Children must not get at the two cells in a toy's remote control, so their bay needs a cover that opens only with a screwdriver and never loses its screw. It lies flush in a recess 23.9 mm wide, 61.5 mm long and 1.4 mm deep with 1.65 mm corners; at one end the recess has an opening 8.6 mm wide and 2.9 mm long that leads behind the 1.6 mm outer wall, where there is room up to 1.5 mm past the cover's edge, and 57.6 mm from the cover's edge at that end, on the centre line, is the boss for a countersunk 2.3 mm screw with a 4 mm head and a 1.7 mm neck. The cells are pressed lengthwise by springs and do not push on the cover. Yearly number: 50,000.

One screw is quicker for parents than two, so the other end gets a hook. It is 8 mm wide and stands on the inner face. Its 1.1 mm lip reaches 1.3 mm past the door's edge, behind the outer wall, with 0.15 mm of play, and the door goes in tilted, hook first.

The plate is 23.6 x 61.2 mm and 1.4 mm thick, which leaves 0.15 mm all round and makes it flush. It can be this plain because the cells do not press on it.

The screw hole is 2 mm across: wider than the screw's neck, narrower than its 2.3 mm thread. Once driven through, the screw hangs in the door by its neck and cannot drop out. A countersink takes the head.

ABS is tough enough for the hook. The mould needs only a step under the lip, not a slide.

The part in build123d (millimetres):

```python
"""Handset door. The door of the cell bay, with a hook at one end and a screw at the other

The outer face lies at z = 0, and z points into the handset. y is measured from the middle of the handset: the door's edge at the hook is at y = -48.2.
"""

from build123d import *

SKIN = 1.6  # the handset's outer wall
THIN = 1.2  # the hook where it stands on the door, and the door's margin beside the cells
PLAY = 0.15
COUNTERSUNK_HEAD_D = 4
CAPTIVE_D = 2
DOOR_T = 1.4
CELL_PITCH = 10.6
HANDSET_DOOR_YS = (-48.2, 13)
HANDSET_DOOR_SCREW_Y = 9.4
Z = Vector(0, 0, 1)
CUT = Mode.SUBTRACT
ON_BASE = (Align.CENTER, Align.CENTER, Align.MIN)


def block(xs, ys, zs, mode=Mode.ADD):
    with Locations(tuple(sum(pair) / 2 for pair in (xs, ys, zs))):
        Box(*(abs(b - a) for a, b in (xs, ys, zs)), mode=mode)


def rod(at, way, d, length, mode=Mode.ADD):
    with Locations(Plane(at, z_dir=way)):
        Cylinder(d / 2, length, align=ON_BASE, mode=mode)


def cone(at, way, d0, d1, length, mode=Mode.ADD):
    with Locations(Plane(at, z_dir=way)):
        Cone(d0 / 2, d1 / 2, length, align=ON_BASE, mode=mode)


def countersunk_hole(at, way, d):
    rod(at, way, d, DOOR_T, CUT)
    cone(at, way, COUNTERSUNK_HEAD_D + 0.2, d, (COUNTERSUNK_HEAD_D + 0.2 - d) / 2, CUT)


def handset_door_sketch(z, grow):
    with BuildSketch(Plane((0, sum(HANDSET_DOOR_YS) / 2, z))) as sketch:
        RectangleRounded(2 * (CELL_PITCH + THIN + grow), HANDSET_DOOR_YS[1] - HANDSET_DOOR_YS[0] + 2 * grow, 1.5 + grow)
    return sketch.sketch


end = HANDSET_DOOR_YS[0]
with BuildPart() as part:
    extrude(handset_door_sketch(0, 0), DOOR_T)
    block((-4, 4), (end, end + THIN), (DOOR_T, SKIN + 1.25))
    block((-4, 4), (end - 1.3, end), (SKIN + PLAY, SKIN + 1.25))
    countersunk_hole((0, HANDSET_DOOR_SCREW_Y, 0), Z, CAPTIVE_D)

result = part.part
```
